Two thin spoke discs form each wheel of a rover, and near the rim they need ties that hold them apart and parallel.

1. The discs' inner faces are 80 mm apart.
2. Five ties a wheel lie on a 100 mm radius. The rim's inner side is at 112 mm.
3. An M5 x 12 bolt comes through each disc, which is 3 mm thick, into each end of a tie. The pad round the bolt hole has room for a 14 mm circle.
4. When the rover turns on the spot, the ground pushes a wheel sideways with up to 130 N.
5. The ties are exposed to sand and spray.
6. Twenty are needed a year, all of one length, so that the discs don't warp.

Length is the only size that needs care, so I start from bright 10 mm bar of 6061-T6 and leave its outside as it comes. Each piece is held in a collet, faced to 80 mm, chamfered and tapped at both ends.

The 10 mm diameter leaves 2.5 mm of wall round the M5 thread. It sits within the pad's 14 mm circle and stays 7 mm clear of the rim.

A 12 mm bolt passes 3 mm of disc and reaches 9 mm in, so a thread 11 mm deep keeps it from bottoming before it clamps. Even if one tie took the whole 130 N along its length, the stress round the thread would be about 2 MPa.

The part in CadQuery (millimetres):

```python
"""Disc spacer."""

import math
import cadquery as cq

PITCH = {3: 0.5, 4: 0.7, 5: 0.8, 6: 1.0}  # metric coarse threads
EDGE = 0.5  # chamfer on the outer edge of each end
TYRE_W = 86
DISC_T = 3
SPACER_D, SPACER_L, SPACER_THREAD = 10, TYRE_W - 2 * DISC_T, 11


def tap_drill_depth(d, depth):
    return depth + math.ceil(3 * PITCH[d])


def tapped(part, end, d, depth):
    """A blind metric thread in the middle of the selected end."""
    part = part.faces(end).workplane(origin=(0, 0, 0)).hole(d, depth)
    return (
        part.faces(end)
        .workplane(origin=(0, 0, 0))
        .hole(d - PITCH[d], tap_drill_depth(d, depth))
    )


spacer = (
    cq.Workplane("XY")
    .circle(SPACER_D / 2)
    .extrude(SPACER_L)
    .edges("%CIRCLE")
    .chamfer(EDGE)
)
for end in (">Z", "<Z"):
    spacer = tapped(spacer, end, 5, SPACER_THREAD)

result = spacer
```
